We need the rotating housing of a gimbal's pan motor. It turns about an upright axis and carries the arm from which a stabilised camera hangs, about 1.4 kg in all. Quantity is 100 a year.

Measure downward from the lower face of the fixed motor carrier, which is 42 mm across. A magnet ring, 38.44 mm outside, sits from 2 to 13.5 mm and is glued into your part. The steel shaft has a 10.54 mm seat that ends at 18 mm; below that is its 13 mm head, 2 mm thick. The arm's upper face is also at 18 mm. The arm is 20 mm wide and 8 mm thick, has a hole for the head, and has four countersunk M3 holes, 6 mm either side of the axis across it and 13 mm along it. Nothing may stand below the arm's lower face, where the camera swings.

Motor torque peaks at 0.44 N m; a hard landing is 3 g. The arm must stay square to the motor.

Magnets, shaft and outside must share one axis, so the housing is turned, with the bores cut in one setting. 6061 aluminium keeps it light; the magnet ring brings its own steel.

It is 42 mm across like the carrier, and its rim stays 0.5 mm clear of the carrier's face. A 38.5 mm bore takes the magnets, with room for glue, and leaves a 1.75 mm wall. The floor fills the space between magnets and arm, 13.5 to 18 mm, so it is 4.5 mm thick. Its 10.5 mm bore grips the shaft with 0.04 mm of press. The shaft's head lies under the floor, so the camera hangs on a shoulder as well as on the press: 1.4 × 9.8 × 3 = 41 N.

Below the floor I leave the metal standing and mill a slot across it, 20.3 mm wide and 8 mm deep. The arm lies in it between the cheeks, which end flush with its lower face. They are 36.8 mm long and leave 0.3 mm of play, so alone they would let the arm turn 0.3 / 36.8 = 0.008 rad, or 0.5°. Four M3 threads in the floor hold the arm: the countersunk heads centre it, and their grip keeps it square. At 1 kN a screw, friction of 0.15 and 14.3 mm from the axis, that is 4 × 1000 × 0.15 × 0.0143 = 8.6 N m, against the motor's 0.44 N m.

The part in build123d (millimetres):

```python
"""Pan bell. Here z points downward, and the carrier's lower face, the brief's datum, is at z = 20."""

import cmath
import math
from build123d import *

PIN_PRESS = 0.02
DRIVE_D = 42
DRIVE_L = 38
DRIVE_FLANGE = 20
DRIVE_SCREW = (6, 13)
YOKE_ARM_W = 20
YOKE_ARM_T = 8
SHAFT_SEAT = 10.5
BELL_BORE = 38.5
BELL_FLOOR = 4.5
SET_SCREW_Z = DRIVE_L - BELL_FLOOR / 2
SET_THREAD_L = 6
END_PIN_D = 2.5
END_PIN_R = 8.5
ROLL_MIDDLE = 0
TILT_MIDDLE = 30
M25_FREE = 2.7
ON_Z = (Align.CENTER, Align.CENTER, Align.MIN)
X = Vector(1, 0, 0)
Z = Vector(0, 0, 1)


def turn(degrees):
    return cmath.rect(1, math.radians(degrees))


def xy(p):
    return p.real, p.imag


def both(points):
    """The points and their mirror images across the middle."""
    return [(s * x, y) for x, y in points for s in (1, -1)]


def corners(x, y):
    return both([(x, -y), (x, y)])


def outline(points, radius=0):
    """A face inside straight edges through (x, y) or (x, y, corner radius)."""
    spots, edges, ends = [complex(*p[:2]) for p in points], [], []
    for k, p in enumerate(spots):
        r = points[k][2] if len(points[k]) > 2 else radius
        a, b = ((q - p) / abs(q - p) for q in (spots[k - 1], spots[(k + 1) % len(spots)]))
        half = abs(cmath.phase(b / a)) / 2
        back = r / math.tan(half)
        ends.append((p + a * back, p + b * back))
        if back > 1e-6:
            crown = p + (a + b) / abs(a + b) * (r / math.sin(half) - r)
            edges.append(Edge.make_three_point_arc(xy(ends[-1][0]), xy(crown), xy(ends[-1][1])))
    edges += [Edge.make_line(xy(p[1]), xy(q[0])) for p, q in zip(ends, ends[1:] + ends[:1]) if abs(p[1] - q[0]) > 1e-6]
    face = Face(Wire(edges))
    return face if face.normal_at().Z > 0 else -face


def turned(profile, mode=Mode.ADD):
    """Revolves (radius, z) corners about z in the part being built."""
    revolve(Plane.XZ * outline(profile), Axis.Z, mode=mode)


def hole(d, at, way, depth, lead=0):
    """A hole from at along way in the part being built, with a chamfer at its mouth."""
    with Locations(Plane(at, z_dir=way)):
        Cylinder(d / 2, depth, align=ON_Z, mode=Mode.SUBTRACT)
        if lead:
            Cone(d / 2 + lead, d / 2, lead, align=ON_Z, mode=Mode.SUBTRACT)


def drive_screws():
    return corners(*DRIVE_SCREW)


def end_pin_at(middle):
    """A stop pin's place in the bells of the gimbal's roll and tilt motors; this bell has no such pin."""
    return xy(-END_PIN_R * turn(-middle))


skirt = YOKE_ARM_T

r, b, rim, floor, end = DRIVE_D / 2, BELL_BORE / 2, DRIVE_FLANGE + 0.5, DRIVE_L - BELL_FLOOR, DRIVE_L + skirt
with BuildPart() as bell:
    turned([(b + 0.3, rim), (r - 0.3, rim), (r, rim + 0.3), (r, end - 0.8), (r - 0.8, end), (SHAFT_SEAT / 2, end), (SHAFT_SEAT / 2, floor), (b, floor), (b, rim + 0.3)])
    if skirt:
        with Locations((0, 0, DRIVE_L)):
            Box(YOKE_ARM_W + 0.3, DRIVE_D + 2, skirt, align=ON_Z, mode=Mode.SUBTRACT)
    else:  # not used here: set screw and stop pin holes for the roll and tilt motors' bells, which have no slot
        hole(2.5, (r, 0, SET_SCREW_Z), -X, r)
        hole(M25_FREE, (r, 0, SET_SCREW_Z), -X, r - SHAFT_SEAT / 2 - SET_THREAD_L)
        for middle in (ROLL_MIDDLE, TILT_MIDDLE):
            hole(END_PIN_D - PIN_PRESS, (*end_pin_at(middle), end), -Z, BELL_FLOOR)
    for x, y in drive_screws():
        hole(3, (x, y, floor), Z, BELL_FLOOR)

result = bell.part
```
